- Covers the raised middle of a robotic mower's sealed lid, behind the control panel, and holds the rain sensor.
- Measured from the ground under the rear axle's middle; x to the tail, y right, z up (mm).
- Lid: seats at (−48, ±56, 188) and (58, ±56, 188), with 4.6 holes open from below; a ledge at z = 171 round the tail. Ahead of x = −15 the lid rises 0.345 mm per mm.
- Rain sensor: 26 × 9 × 3 with two upright electrodes, at (40, 0). Rain must reach it and run off again. Its 2.5 lead comes up from the lid below it.
- Control panel: its tail lies over the cover as far back as x = −75. Two 8.4 posts come down from it at (−113, ±34) to z = 211.
- Power switch leads rise at (−105, 0) through a grommet 13 across.
- A collar on the lid, 90 wide, stands ahead of x = −127.
- Sun, rain and hose; 5,000 a year.

The rain sensor decides the top. It needs a place that fills with rain and empties by itself, so I sink it in a groove 10 mm deep whose end is open at the tail. Four more grooves at the same 28 mm pitch make six fins.

The cover is a 3 mm ASA moulding, self-coloured and fit for sunlight. Its lower edge follows the lid with a 0.3 mm gap, so the cover rests on its bosses alone. Four bosses reach down to the lid's seats at 188 mm and take thread-forming screws from inside, which leaves the outside clean.

Ahead of the fins the top is flat at 219 mm and runs on under the panel's tail, so no open joint faces up there. Under the panel it has an 18 mm hole for the switch leads and their grommet, two 10 mm holes for the panel's posts, and a cut-out round the collar. The grooves' floors have rounded corners, and all walls are drafted, so the part leaves a plain two-part mould.

CAD program (build123d, mm):

```python
"""Rear cover. The finned cover over the dome of the lid; the rain sensor lies in its middle groove."""

import math
from functools import cache
from build123d import *

WALL = 3
LEAN = math.tan(math.radians(1.2))  # draft of walls
RIB_LEAN = math.tan(math.radians(0.6))  # draft of ribs and bosses
CORNER_R, SEAT_R = WALL / 2, 0.8  # inside corners between walls; those beside a gasket, a screw's head or a rib
SEAM_GAP = 0.3
BOSS = {4.2: (8.4, 3.3, 4.6), 2.9: (6.2, 2.3, 3.3)}  # thread-forming screw: boss, pilot hole, clearance hole
LID_Z = 148
BODY = [(108, 70, 12), (92, 90, 6), (92, 119, 9), (52, 119, 12), (38, 184, 16), (-112, 184, 70), (-190, 219, 50), (-432, 219, 45), (-520, 82, 40), (-526, 0, 200)]
BODY_SECTION = [(240, 100, 0), (240, 125.5, 0), (202, 179, 60), (181, 200.5, 60), (95, 265, 0)]  # half, across
RIDGE_X, RIDGE_SLOPE = -172, 0.345
SHOULDER_X, SHOULDER_Z = -264, 257
PLATFORM_Z = 209
NOSE_Z, LEDGE_Z, WING_Z, DOME_Z = 168, 171, 158, 188
PORT = (-279, -215.5, 25, 10)  # service port: x, y, length, width
COVER_Z = 219
TOWER_TOP_Z = 211  # of the lid's towers under the console's tail
CONSOLE_SCREWS = [(x, s * y, z) for x, y, z in ((-288, 124, PLATFORM_Z), (-216, 96, PLATFORM_Z), (-113, 34, TOWER_TOP_Z)) for s in (-1, 1)]  # all round the collar
KEY_POD = (-105, 32, 38)  # x, length, width
COLLAR = [(-127, 45, 8), (-246, 45, 8)]
REAR_COVER = [(104, 68, 16), (74, 100, 24), (-146, 100, 0)]
FINS, FIN_PITCH, FIN_X, FIN_Z = 6, 28, -20, 214
REAR_COVER_SCREWS = [(x, s * 56) for x in (-48, 58) for s in (-1, 1)]
CHARGE_X = -283
CHARGE_L = 124
SHELF_Z = 156
LID_GROMMETS = {"left sonar": (-252, -100, PLATFORM_Z), "right sonar": (-252, 100, PLATFORM_Z), "charge": (CHARGE_X, 200, SHELF_Z),
                "key": (KEY_POD[0], 0, TOWER_TOP_Z), "rain": (40, 0, DOME_Z)}


def ridge_z(x):
    """Height of the band that falls from the shoulders to the tail."""
    return SHOULDER_Z - RIDGE_SLOPE * (x - SHOULDER_X)


def both(half):
    """A half outline and its mirror image."""
    return half + [(u, -v, r) for u, v, r in reversed(half) if v]


def oblong(length, width, radius, at=(0, 0)):
    return [(at[0] + a * length / 2, at[1] + b * width / 2, radius) for a, b in ((1, 1), (-1, 1), (-1, -1), (1, -1))]


def moved_in(points, inset):
    """The same outline, counter-clockwise and moved inward by inset."""
    if sum(a[0] * b[1] - a[1] * b[0] for a, b in zip(points, points[1:] + points[:1])) < 0:
        points = points[::-1]
    moved = []
    for corner, radius, _, _, turn, inward in bends(points):
        corner += inward * (inset / math.cos(turn / 2))
        moved.append((corner.X, corner.Y, radius and max(radius - math.copysign(1, turn) * inset, 0.5)))
    return moved


def bends(points):
    """For each corner: its place and radius, the ways in and out, the angle between them, and the bisector to the left."""
    corners = [Vector(u, v) for u, v, _ in points]
    for k, corner in enumerate(corners):
        come, go = (corner - corners[k - 1]).normalized(), (corners[(k + 1) % len(corners)] - corner).normalized()
        yield corner, points[k][2], come, go, math.atan2(come.cross(go).Z, come.dot(go)), Vector(-come.Y - go.Y, come.X + go.X).normalized()


def outline(points, inset=0):
    """The wire through rounded corners, moved inward by inset."""
    ends = []
    for corner, radius, come, go, turn, inward in bends(moved_in(points, inset)):
        reach = radius * math.tan(abs(turn) / 2)
        ends.append((corner - come * reach, corner + inward * math.copysign(radius / math.cos(turn / 2) - radius, turn), corner + go * reach, radius))
    edges = []
    for (start, middle, end, radius), following in zip(ends, ends[1:] + ends[:1]):
        if radius:
            edges.append(Edge.make_three_point_arc(start, middle, end))
        edges.append(Edge.make_line(end, following[0]))
    return Wire(edges)


def stack(points, *levels, on=Plane.XY):
    """A solid through one outline at several (height, inset)."""
    return Solid.make_loft([on.location * Pos(0, 0, z) * outline(points, inset) for z, inset in levels], ruled=True)


def drafted(points, z0, z1, inset=0, lean=LEAN, on=Plane.XY):
    """The outline at z0, narrowing toward z1; a negative lean widens it."""
    return stack(points, (z0, inset), (z1, inset + lean * abs(z1 - z0)), on=on)


def prism(points, z0, z1, inset=0, on=Plane.XY):
    return Solid.extrude(Face(on.location * Pos(0, 0, z0) * outline(points, inset)), on.z_dir * (z1 - z0))


def across(points, inset=0, y0=-300, y1=300):
    """A side view (x, z), extruded across the mower."""
    return prism(points, -y1, -y0, inset, Plane.XZ)


def lengthwise(half, inset=0):
    """A half cross-section (y, z) and its mirror image, extruded along the mower."""
    return prism(half + [(-y, z, r) for y, z, r in reversed(half)], -650, 200, inset, Plane.YZ)


def rod(at, d, z0, z1, lean=0):
    """A round post of diameter d at z1, growing toward its root at z0."""
    place = Plane((at[0], at[1], z0), z_dir=(0, 0, z1 - z0))
    return Solid.make_cone(d / 2 + lean * abs(z1 - z0), d / 2, abs(z1 - z0), place) if lean else Solid.make_cylinder(d / 2, abs(z1 - z0), place)


def turned(profile):
    """A profile (radius, z[, corner radius]), revolved about Z."""
    return Solid.revolve(Face(Plane.XZ.location * outline([(*p, 0)[:3] for p in profile])), 360, Axis.Z)


def boss(at, root, tip, screw=4.2):
    return rod(at, BOSS[screw][0], root, tip, RIB_LEAN)


def pilot(at, mouth, floor, screw=4.2):
    """The cored hole for a thread-forming screw, with its lead-in."""
    way, r = math.copysign(1, floor - mouth), BOSS[screw][1] / 2
    return Pos(*at[:2]) * turned([(0, mouth - way), (r + 0.5, mouth - way), (r + 0.5, mouth), (r, mouth + way * 0.7), (r - 0.009 * abs(floor - mouth), floor), (0, floor)])


def united(first, *others):
    return first.fuse(*others).clean()


def sharp_edges(body, where=None, outside=False):
    """The sharp inside or outside edges of a body; where picks among them by their middles."""
    normals, found = {}, []
    for face in body.faces():
        for edge in face.edges():
            middle = edge @ 0.5
            if where is None or where(middle):
                normal = face.normal_at(middle)
                other = normals.setdefault(edge, normal)
                if normal.get_angle(other) > 46 and (normal.cross(other).dot(edge % 0.5) > 0) == outside:
                    found.append(edge)
    return found


def at_height(*heights):
    return lambda at: any(abs(at.Z - z) < 0.01 for z in heights)


def eased(body, wall, where=None, radius=CORNER_R):
    """At a full wall the body is the room in a moulding, whose edges are rounded."""
    return body.fillet(radius, sharp_edges(body, where, outside=True)) if wall == WALL else body


@cache
def lid_body(wall=0):
    """Low nose under the hood, platform under the console, falling bands, ledge and dome over the boards."""
    foot, ridge = LID_Z - 2 * wall, ridge_z(RIDGE_X)
    side = [(-560, 100, 0), (140, 100, 0), (140, WING_Z, 0), (SHOULDER_X + (SHOULDER_Z - WING_Z) / RIDGE_SLOPE, WING_Z, 40), (RIDGE_X, ridge, 0),
            (-199, PLATFORM_Z, 0), (-345, PLATFORM_Z, 6), (-372, NOSE_Z, 6), (-490, NOSE_Z, 30), (-560, 138, 0)]
    plan = stack(both(BODY), (foot, wall - 2 * wall * LEAN), (240, wall + (240 - LID_Z) * LEAN))
    shell = plan & across(side, wall) & lengthwise(BODY_SECTION, wall)
    for s in (-1, 1):
        shell = shell.split(Plane((-432 + wall, s * 219, 155 - wall), z_dir=(-0.55, s * 0.35, 0.76)), Keep.BOTTOM)
    ledge = Pos(-0.1 * wall, 0) * plan & drafted(oblong(260, 2 * BODY[2][1] + 2, 0, (40, 0)), foot - 1, LEDGE_Z - wall, wall + 2.2)
    dome = stack(both([(x, y, r + wall) for x, y, r in REAR_COVER[:2]] + [(-110, 100, 0)]), (foot + 2, wall + 7), (DOME_Z - wall, wall + 14))
    shelves = [drafted(oblong(length, 80, 8, (x, y)), SHELF_Z - wall, 230, -wall, -2 * LEAN) for length, x, y in ((CHARGE_L + 8, CHARGE_X, 228), (48, PORT[0], -240))]
    above_rim = lambda at: at.Z > LID_Z
    body = united(eased(shell, wall, above_rim), eased(ledge, wall, at_height(LEDGE_Z - wall)), eased(dome, wall, at_height(DOME_Z - wall)))
    return eased(body.cut(*shelves), wall, above_rim)


@cache
def rear_cover_body(wall=0):
    """Flat deck, then a finned tail."""
    side = [(-160, 150, 0), (130, 150, 0), (130, 192, 0), (83, FIN_Z, 12), (FIN_X + 6, FIN_Z, 0), (FIN_X - 3, COVER_Z, 0), (-160, COVER_Z, 0)]
    plan = stack(both(REAR_COVER), (LEDGE_Z - 6 - wall, wall - 1), (205 - wall / 3, wall + 5), (225, wall + 17))
    grooves = [stack(oblong(160, 17, 4.7, (FIN_X + 86, (k - FINS / 2 + 1) * FIN_PITCH)), (FIN_Z - 10 - wall, 3 - wall), (FIN_Z + 6, -1.8 - 1.3 * wall)) for k in range(FINS - 1)]
    grooves = [groove if wall else groove.fillet(CORNER_R, groove.edges().group_by(Axis.Z)[0]) for groove in grooves]
    cover = eased(plan & across(side, wall), wall, lambda at: at.Z > LEDGE_Z).cut(*grooves)
    return eased(cover, wall, at_height(FIN_Z - wall), SEAT_R)


with BuildPart() as cover:
    add(rear_cover_body())
    add([rear_cover_body(WALL), Pos(0, 0, SEAM_GAP) * lid_body(), drafted(both(COLLAR), COVER_Z + 1, 200, -0.8, -LEAN)], mode=Mode.SUBTRACT)
    add([boss(at, COVER_Z, DOME_Z) & rear_cover_body(WALL / 2) for at in REAR_COVER_SCREWS])
    add([pilot(at, DOME_Z, COVER_Z) & rear_cover_body(WALL - 0.3) for at in REAR_COVER_SCREWS]
        + [rod(LID_GROMMETS["key"], 18, COVER_Z - 4, COVER_Z + 1), rod(LID_GROMMETS["rain"], 5, FIN_Z - 14, FIN_Z - 9)]
        + [rod((x, y), 10, COVER_Z - 4, COVER_Z + 1) for x, y, z in CONSOLE_SCREWS if z > PLATFORM_Z], mode=Mode.SUBTRACT)

result = cover.part
```
